- Holds one tail rotor blade and turns with it about the blade's long axis to set its pitch.
- Datum: the tail shaft's axis; x runs outward along the blade, y across it.
- Inside, on the hub's 8 mm stub: ball bearings 16 mm outside at x = 14 to 19 and 27.5 to 32.5; between them a 16 mm thrust bearing that must push on the grip at x = 22. A screw head ends at x = 37.5.
- Blade root: 6 mm thick, 20 mm wide, its rounded end at x = 42. A bolt with a 5 × 20 mm shoulder crosses it at x = 53; a 7 mm bush, 14 mm long, sits in the root.
- Pitch link: M4 ball joint on a face at x = 14, y = -20; up to 127 N.
- The blade pulls outward with 1.7 kN at 5,800 rpm.
- 400 a year.

Light weight pays twice here, since the grip's own mass adds to the pull on the hub. I mill it from 7075, with the pitch horn in one piece with the barrel.

The barrel is 22 mm across, a 3 mm wall round the 16 mm bearings. A 3 mm web at x = 19 to 22 parts the inner bearing's seat from the outer bore, and the thrust bearing pushes on it. The outer bore runs right through to the end, so everything outside the web goes in from there.

A 6.1 mm slot from x = 39 makes the fork for the blade. Flats 20 mm apart suit the bolt's shoulder. The bore thins the cheeks to 2 mm at the bolt, so pressure on the holes governs: 1,700 / (2 × 2 × 5) = 85 MPa. The section beside the bolt sees only 16 MPa.

The horn is 9 mm wide and 8 mm thick, tapped M4 at y = -20.

The part in build123d (millimetres):

```python
"""Tail grip."""

import functools
import math
from build123d import *

TIGHT = 0.01
TAIL_GRIP_D, TAIL_GRIP_X, TAIL_GRIP_FLAT, TAIL_HORN, TAIL_SLOT_X, TAIL_BOLT_X = 22, (14, 19, 22, 61), 10, 20, 39, 53
TAIL_ROOT = 6
TAIL_BOLT = 5
HIGH = (Align.CENTER, Align.CENTER, Align.MAX)


def on(point, z_dir=(0, 0, 1), x_dir=None):
    """The place at a point whose z runs along z_dir."""
    return Plane(point, x_dir=x_dir, z_dir=z_dir).location


def drill(d, depth):
    """A hole down from each current place."""
    Cylinder(d / 2, depth, align=HIGH, mode=Mode.SUBTRACT)


def seat(d, depth, lead=0.5):
    """A bore with a lead-in chamfer."""
    drill(d, depth)
    Cone(d / 2, d / 2 + lead, lead, align=HIGH, mode=Mode.SUBTRACT)


BEARINGS = {"6004": (20, 27, 42, 12), "6002": (15, 20.4, 32, 9), "6001": (12, 17.1, 28, 8), "6801": (12, 14.9, 21, 5), "698": (8, 11.5, 19, 6), "688": (8, 10.6, 16, 5),
            "6809": (45, 50, 58, 7)}  # bore, inner ring, outside, width


def housing(name):
    """The diameter and depth of a bearing's seat."""
    return BEARINGS[name][2] - TIGHT, BEARINGS[name][3]


@functools.cache
def make_tail_grip():
    start, inner, web, end = TAIL_GRIP_X
    with BuildPart() as grip:
        with BuildSketch(Plane.YZ.offset(start)) as horn:
            Circle(TAIL_GRIP_D / 2)
            with Locations((-TAIL_HORN / 2, 0)):
                SlotCenterToCenter(TAIL_HORN, 9)
            fillet([v for v in horn.vertices() if abs(math.hypot(v.X, v.Y) - TAIL_GRIP_D / 2) < 0.01 and v.X < 0], 5.5)
        extrude(amount=web - start)
        with BuildSketch(Plane.YZ.offset(web)):
            Circle(TAIL_GRIP_D / 2)
        extrude(amount=end - web)
        with Locations(on((start, 0, 0), (-1, 0, 0))):
            seat(housing("688")[0], inner - start)
            drill(12, web - start)
        with Locations(on((end, 0, 0), (1, 0, 0))):
            drill(housing("688")[0], end - web)
        with Locations(on((start, -TAIL_HORN, 0), (-1, 0, 0))):
            drill(4, web - start)
        with BuildSketch(Plane.XZ):
            with Locations((TAIL_SLOT_X + 20, 0)):
                SlotOverall(40, TAIL_ROOT + 0.1)
        extrude(amount=TAIL_GRIP_D / 2 + 1, both=True, mode=Mode.SUBTRACT)
        with Locations(*[(TAIL_BOLT_X + 2, 0, side * (TAIL_GRIP_FLAT + 1)) for side in (-1, 1)]):
            Box(16, 12, 2, mode=Mode.SUBTRACT)
        with Locations((TAIL_BOLT_X, 0, TAIL_GRIP_FLAT)):
            drill(TAIL_BOLT, 2 * TAIL_GRIP_FLAT)
    return grip.part


result = make_tail_grip()
```
